All supplies enter the robot through one removable panel at the rear of its foot; please design that panel. The box behind it is 280 × 170 mm outside. Its screws are M5 at (±122, ±70.5) from the middle, and its opening is clear to ±61 in height. A rubber gasket lies between the two, and an M6 earth screw sits in the box.

It must carry four upright rectangular connectors. Each has four M4 fixing screws, 32 mm apart across and 103, 83, 70 and 70 mm apart in height. Their inserts reach through the panel and measure 33 mm by 84, 64, 51 and 51 mm. With latches, each connector is 48 mm wide. The tallest feeds the motors at 200 V. Two air fittings with M16 barrels and nuts 24 mm across flats go in as well.

People pull hard on these plugs, and there is no room to hold nuts behind the connectors. It stands in a welding shop. We build 300 a year.

With no nuts behind the connectors, the panel itself must hold their screws. I use 4 mm mild steel S235, which gives each M4 thread one diameter of depth and stays stiff when a plug is pulled. It is cut by laser, then drilled and tapped in a jig, and powder coated against the shop air, with the M4 threads plugged so that the coat does not choke them.

The panel carries 200 V, and its coat and the gasket part it from the box, so without an earth point of its own a loose wire could leave it live. An M6 stud is therefore welded to its inner face, 20 mm below the middle, before the panel is coated, and is capped meanwhile so that it stays bare. Its 12 mm take a lug, a toothed washer and a nut, and the inserts on either side stand 39 mm apart, which leaves room for a socket spanner. A 4 mm² lead, long enough to draw the panel back, joins the stud to the box's earth screw.

The plate is 280 × 170 mm, like the box. Each insert gets a window 35 mm wide and 2 mm taller than itself, so 1 mm is free all round.

The connectors stand in a row, the tallest at one end, with at least 8 mm between latches. The two shortest sit low, 22 mm below the middle, which leaves room above for the air fittings. Their 16.3 mm holes lie 46 mm up, so the nuts stay inside the box's opening.

The part in CadQuery (millimetres):

```python
"""Connector panel."""

import cadquery as cq


def corners(a, b):
    return [(a / 2, b / 2), (-a / 2, b / 2), (-a / 2, -b / 2), (a / 2, -b / 2)]


CLEARANCE = {3: 3.4, 4: 4.5, 5: 5.5, 6: 6.6, 8: 9, 10: 11, 12: 13.5, 16: 18}  # ISO 273, except M16, for which it gives 17.5

BOX_W = 280
BOX_LOW = 8
BOX_TOP = 178
PANEL_T = 4
AIR_D = 16

BOX_H = BOX_TOP - BOX_LOW
PANEL_SCREWS = corners(BOX_W - 36, BOX_H - 29)
HAN = {"16B": ((-98, -4), 103), "10B": ((-36, -14), 83), "6B signal": ((36, -22), 70), "6B power": ((92, -22), 70)}  # place on the panel, distance between the fixing screws
AIR_INLETS = [(18, 46), (68, 46)]  # PT 3/8 bulkhead fittings for 8 mm hose
HAN_SCREWS = [(u + a, v + b) for (u, v), span in HAN.values() for a, b in corners(32, span)]

panel = (
    cq.Workplane("XY")
    .box(BOX_W, BOX_H, PANEL_T, centered=(True, True, False))
    .edges("|Z")
    .fillet(5)
    .faces(">Z")
    .workplane(origin=(0, 0, PANEL_T))
    .pushPoints(PANEL_SCREWS)
    .hole(CLEARANCE[5])
    .pushPoints(AIR_INLETS)
    .hole(AIR_D + 0.3)
    .pushPoints(HAN_SCREWS)
    .hole(4)
)

for (u, v), span in HAN.values():
    window = (
        cq.Workplane("XY", origin=(u, v, 0))
        .rect(35, span - 17)
        .extrude(PANEL_T)
        .edges("|Z")
        .fillet(2)
    )
    panel = panel.cut(window)

# M6, welded to the inner face and kept bare
EARTH_STUD = (
    cq.Workplane("XY", origin=(0, -20, 0))
    .circle(3)
    .extrude(-12)
    .faces("<Z")
    .chamfer(0.5)
)

result = panel.union(EARTH_STUD)
```
